A terminal box of about 12 kg rides behind a robot's turning column. Design what carries it. Allow three times its weight for shaking.

Datum is the column's vertical axis and the robot's mounting face, x negative to the rear. The column offers a flat pad at z 164 with M8 threads at x −282 and −318, y ±72; the disc under it ends at radius 347. A cable hose rises through the disc at x −304, y 0, and needs a rubber bush for a 50 mm hole.

The box's underside is at z 36 and its front at x −428. It has M6 threads underneath at x −458 and −543, y ±45, and its centre of mass lies at x −503. Cable fittings leave its front above z 170.

Fixed bolt heads pass beneath: below z 45 stay outside radius 410, and never go below z 27 inside radius 435, or below z 3 beyond it. Behind, 700 mm radius is free. We make 400 robots a year.

The pad is high and the box stands low, with bolt heads passing in between. A plate bent to a Z follows that path in one piece: flat on the pad, down at x −413 just outside the bolt heads, then back as a shelf between z 30 and 36.

It is S235, 6 mm thick and 200 mm wide. Three times 12 kg is about 350 N. When shaking lifts the box, the plate bends most at the outer screw row, 185 mm from the centre of mass, where the holes leave 141 mm of width: 350 × 185 / 843 = 77 MPa, which S235 bears. The inside bend radius is 8 mm.

The upper flange ends level with z 170, below the cable fittings. It has four 9 mm screw holes and the 50 mm hole for the hose's bush. The shelf runs back to x −640. Its four 6.6 mm holes are drilled after bending, so the scatter of two bends does not shift the box. The box's M6 screws go in from below; their button heads hang 3.3 mm under the shelf, to z 26.7, but outside radius 450.

CAD program (build123d, mm):

```python
"""Box carrier."""

from build123d import *

CLEAR = {3: 3.4, 4: 4.5, 5: 5.5, 6: 6.6, 8: 9, 10: 11, 12: 13.5, 14: 15.5, 16: 17.5, 20: 22}
CARRIER_Z, CARRIER_W, CARRIER_T, CARRIER_X = 164, 200, 6, -264
CARRIER_HOLES = [(x, y) for x in (-282, -318) for y in (-72, 72)]
DISC_WAY = (-304, 0)
BOX_FRONT = -428
BOX_FLOOR = 36


def facing(origin, normal, x=(1, 0, 0)):
    """A plane whose normal points out of the metal."""
    return Plane(origin, x, normal)


def right_side(y, x=0, z=0):
    """The plane at y that looks to the robot's right; its own x and y are the piece's x and z."""
    return facing((x, y, z), (0, -1, 0))


def turned(profile, plane=Plane.XY):
    """A solid of revolution about the plane's normal, from (diameter, height) corners."""
    outline = Wire.make_polygon([(d / 2, 0, z) for d, z in profile])
    return Solid.revolve(Face(outline), 360, Axis.Z).moved(plane.location)


def rod(d, z0, z1, plane=Plane.XY, end_d=None):
    return turned([(0, z0), (d, z0), (end_d or d, z1), (0, z1)], plane)


def placed(solid, plane, points):
    return [solid.moved(plane.location * Pos(*p)) for p in points]


def cut(tools):
    add(tools, mode=Mode.SUBTRACT, clean=False)


def holes(plane, points, d, depth, above=1):
    """Plain holes or flat-bottomed sinks."""
    cut(placed(rod(d, -depth, above), plane, points))


CARRIER_BEND, CARRIER_DROP_X, CARRIER_END, CARRIER_WAY_D = 8, -413, -640, 50
BOX_RAILS = (-45, 45)
BOX_FEET = [(BOX_FRONT - x, y) for x in (30, 115) for y in BOX_RAILS]

t, r = CARRIER_T, CARRIER_BEND
with BuildPart() as carrier:
    with BuildSketch(right_side(0)) as profile:
        Polygon((CARRIER_X, CARRIER_Z), (CARRIER_X, CARRIER_Z + t), (CARRIER_DROP_X - t, CARRIER_Z + t), (CARRIER_DROP_X - t, BOX_FLOOR), (CARRIER_END, BOX_FLOOR),
                (CARRIER_END, BOX_FLOOR - t), (CARRIER_DROP_X, BOX_FLOOR - t), (CARRIER_DROP_X, CARRIER_Z), align=None)
        at = lambda *points: profile.vertices().filter_by(lambda v: (round(v.X), round(v.Y)) in points)
        fillet(at((CARRIER_DROP_X, CARRIER_Z), (CARRIER_DROP_X - t, BOX_FLOOR)), r)
        fillet(at((CARRIER_DROP_X - t, CARRIER_Z + t), (CARRIER_DROP_X, BOX_FLOOR - t)), r + t)
    extrude(amount=CARRIER_W / 2, both=True)
    holes(Plane.XY.offset(CARRIER_Z), CARRIER_HOLES, CLEAR[8], 1, t + 1)
    holes(Plane.XY.offset(CARRIER_Z), [DISC_WAY], CARRIER_WAY_D, 1, t + 1)
    holes(Plane.XY.offset(BOX_FLOOR), BOX_FEET, CLEAR[6], t + 1)

result = carrier.part
```
